A quarter-turn lock shuts the door of a steel control cabinet, and its tongue needs something to turn behind. Measure depth from the door's outer face, and sideways from the lock's spindle. The cabinet's side wall, 2 mm steel, has its inner face 58 mm to the side. The door frame's rear face is 4 mm deep. The tongue is 20 mm wide, reaches 45 mm from the spindle, and has its front face 23.5 mm deep. It swings from upright to level. Someone may tug the shut door with 200 N at the lock. The cabinet is painted after assembly. Make 180 a year.

A small angle on the side wall is enough. It is cut from 2 mm mild steel, like the wall, bent once and welded on, then painted with the cabinet.

One leg lies on the wall and runs from the frame's rear face at 4 mm to a depth of 23 mm. The tongue then passes behind with 0.5 mm to spare, so the door shuts without rattling much. The other leg reaches 30 mm from the wall toward the spindle, which puts 17 mm of it in front of the tongue.

The angle is 40 mm high, twice the tongue's width, so the height of the lock isn't critical. A tug of 200 N acts at worst on the free edge, 29 mm from the leg on the wall. On a section of 40 by 2 mm that gives about 220 MPa, just below the steel's 235.

The model, in build123d:

```python
"""Door catch. An angle on the cabinet's wall, behind which the lock's tongue turns.

x runs toward the wall, from 28 mm beside the spindle; y runs into the cabinet, from the frame's rear face, 4 mm deep; z runs up, from the spindle's height.
"""

from build123d import *

CATCH = (30, 40)
CATCH_T = 3
PLC_DOOR_T = 20
HERE = Location()


def lift(z):
    return Pos(0, 0, z)


def point(place, x=0, y=0, z=0):
    return (place * Pos(x, y, z)).position


def way(place, x=0, y=0, z=1):
    return point(place, x, y, z) - point(place)


def outline(points):
    """A sketch through (x, y) or (x, y, corner radius)."""
    area = sum(a[0] * b[1] - a[1] * b[0] for a, b in zip(points, [*points[1:], points[0]]))
    with BuildSketch() as sketch:
        Polygon(*[p[:2] for p in points][:: 1 if area > 0 else -1], align=None)
        for x, y, radius in (p for p in points if len(p) > 2 and p[2]):
            fillet(sketch.vertices().sort_by_distance((x, y, 0))[0], radius)
    return sketch.sketch


def oblong(x0, x1, y0, y1, radius=0):
    return outline([(x0, y0, radius), (x1, y0, radius), (x1, y1, radius), (x0, y1, radius)])


def pad(sketch, z0, z1, place=HERE, mode=Mode.ADD):
    """Extrudes a sketch from z0 to z1 of a place."""
    extrude(sketch.moved(place * lift(z0)), z1 - z0, dir=way(place), mode=mode)


def pocket(sketch, z0, z1, place=HERE):
    pad(sketch, z0, z1, place, Mode.SUBTRACT)


SHEET, BEND_R = 2, 2


def channel(width, height):
    """The section of a sheet that is bent to a U, open toward -y, with its back at y = height."""
    half, inner = width / 2, width / 2 - SHEET
    return outline([(-half, 0), (-half, height, BEND_R + SHEET), (half, height, BEND_R + SHEET), (half, 0), (inner, 0), (inner, height - SHEET, BEND_R), (-inner, height - SHEET, BEND_R), (-inner, 0)])


reach, height = CATCH
with BuildPart() as catch:
    pad(channel(2 * reach, PLC_DOOR_T + CATCH_T - 2 * SHEET), -height / 2, height / 2)
    pocket(oblong(-2 * reach, 0, -reach, reach), -height, height)

result = catch.part
```
